- One of two upright rails of a stacker's moving mast stage; the fork carriage climbs in it. Heights are from the floor with the mast down; depths are from the rail's back.
- Carriage rollers: 70.4 mm across, treads 21.5 to 41 mm from the back, 545 mm apart, 9 kN each, in 0.2 to 0.5 mm of play. A side roller bears on the web.
- The mast's own rollers sit on spigots 24.9 mm across and 9 long, in the rail's back, at heights 120 and 877, 21 mm from its centreline, on the side away from the forks.
- A stop block inside takes two M8 screws, 36 mm apart, at 1,496.
- Cross members join it up to 1,798.
- The base plate's top is at 75. Fixed rails pass 7 mm behind the back; carriage plates run 52 mm in front of it.
- 200 a year.

The rail must guide rollers between its flanges and bend little. I use an S355 channel 95 wide and 45 deep, which stays between the fixed rail and the carriage plate. It runs from 80 to 1,798.

The carriage's couple is 9 kN x 545 mm = 4.9 kN m. At the upper spigot hole that gives about 110 MPa. The rollers press the track with about 695 MPa, above S355's first yield at 635 but below the 820 or so at which it stops settling, so the track will bed in.

As-rolled channel is too uneven for 0.2 to 0.5 of play. The inside is milled to 70.8 over its full length, which leaves flanges of 12.1. The 12 web takes a 9 mm spigot without letting it into the side roller's path. Two 25 holes and two 9 holes are drilled, and the tracks are masked from paint.

CAD program (CadQuery, mm):

```python
"""Far inner rail."""

import cadquery as cq

CLEAR = {3: 3.4, 4: 4.5, 5: 5.5, 6: 6.6, 8: 9, 10: 11, 12: 13.5}
SIDES = (-1, 1)  # near, far
RAIL_W, RAIL_H, RAIL_T = 95, 45, 12
TRACK = 70.8
TRACK_R = 1.5
OUTER_X = 427.5
INNER_X = 448.5
INNER_LOW = 80
INNER_TOP = 1798
STROKE = 775
STOP_GAP = 5
GUIDE_D = 70.4  # combined rollers, picked from 70.1, 70.4 and 70.7 to leave 0.2 to 0.5 in the welded track
MAST_ROLLERS, CARRIAGE_ROLLERS = (120, 877), (120, 665)  # 9 kN on a carriage roller at the rated load: 695 MPa on its track, 775 with a jolt of 1.25
STUB_D = 25
STOP_H = 20
STOP_PITCH = 18
PAD_T = 6
INNER_STOP = CARRIAGE_ROLLERS[1] + STROKE + STOP_GAP + GUIDE_D / 2 + PAD_T + STOP_H / 2


def rail(low, top, stop, bores):
    """A mast channel with its back on y = 0; bores: diameter, x, z."""
    track = (
        cq.Workplane("XY", origin=(0, RAIL_T, low))
        .box(TRACK, RAIL_H, top - low, centered=(True, False, False))
        .edges("|Z and <Y")
        .fillet(TRACK_R)
    )
    channel = (
        cq.Workplane("XY", origin=(0, 0, low))
        .box(RAIL_W, RAIL_H, top - low, centered=(True, False, False))
        .cut(track)
    )
    for d, x, z in bores + [(CLEAR[8], s * STOP_PITCH, stop) for s in SIDES]:
        channel = channel.cut(cq.Workplane("XZ").center(x, z).circle(d / 2).extrude(-RAIL_T))
    return channel


side = 1

result = rail(INNER_LOW, INNER_TOP, INNER_STOP, [(STUB_D, side * (INNER_X - OUTER_X), z) for z in MAST_ROLLERS])
```
